Standing supply air drives this piston, which pushes an air valve's spool home when the pilot lets go. Datum: the valve body's end face, x outward.

- Spool: its end face travels from x = −4 (home) to x = 0 inside a 7 mm bore. The face is flat to 6.1 mm diameter, with a 1.7 mm centre hole. The piston only pushes on it.
- End plate: 9 mm bore from x = 0 to x = 9, with supply air at its floor. The space in front of the piston is vented.
- Bought lip seal, 9 × 5.4 × 2 mm, lips toward the supply.
- Other parts stop the spool, so the piston must touch neither the body's face nor the bore's floor.
- Load: 0.7 N/mm² × 63.6 mm² = 45 N, up to 4 times a second.
- Greased for life, unlubricated air, −10 to 50 °C.
- 200,000 a year.

The piston has to follow the spool 4 mm into a smaller bore without becoming a stop itself. A 4.2 mm nose does this: at home the flange stands 0.2 mm off the body. The whole piston is 8.8 mm long, so at the other end 0.2 mm remains before the floor.

It is moulded in acetal, which slides easily in a greased bore. The nose is at most 5.6 mm across and clears the 7 mm bore by 0.7 mm all round. A blind hole from the back keeps most walls near 1.5 mm, so they cool evenly. At the nose's thinnest ring, 45 N on 19 mm² is 2.4 N/mm².

The 8.75 mm flange backs the seal. In front of its lips a 6.6 mm bead keeps it on, yet leaves its outer lip open to the air. The groove is moulded full and then turned, so no flash crosses the seal's seat.

The model, in build123d:

```python
"""Return piston. Here x = 0 is the flange's front face, which at home stands 0.2 mm outward of the valve body's end face."""

from build123d import *

STROKE = 4
PISTON_L = 4.6
RETURN_BORE = 9
PISTON_PLAY = 0.25
LIP_H, LIP_GROOVE, LIP_BEAD, RETURN_X = 1.8, (1.4, 3.6), 0.6, 0.2
RETURN_NOSE = RETURN_X + STROKE


def piston_rim(bore, stock):
    """A flange behind the U-cup, its seat, and a low bead that keeps it on and lets the air at its lips."""
    r, root, (heel, lip) = (bore - PISTON_PLAY) / 2, bore / 2 - LIP_H, LIP_GROOVE
    return [(0, r), (heel, r), (heel, root + stock), (lip, root + stock), (lip, root + LIP_BEAD), (lip + 0.5, root + LIP_BEAD), (PISTON_L, root + 0.1)]


stock = 0
profile = [(-RETURN_NOSE, 0), (-RETURN_NOSE, 2.7), (0, 2.8), *piston_rim(RETURN_BORE, stock), (PISTON_L, 1.4), (-2.2, 1.2), (-2.2, 0)]

with BuildPart() as part:
    with BuildSketch():
        Polygon(*profile, align=None)
    revolve(axis=Axis.X)

result = part.part
```
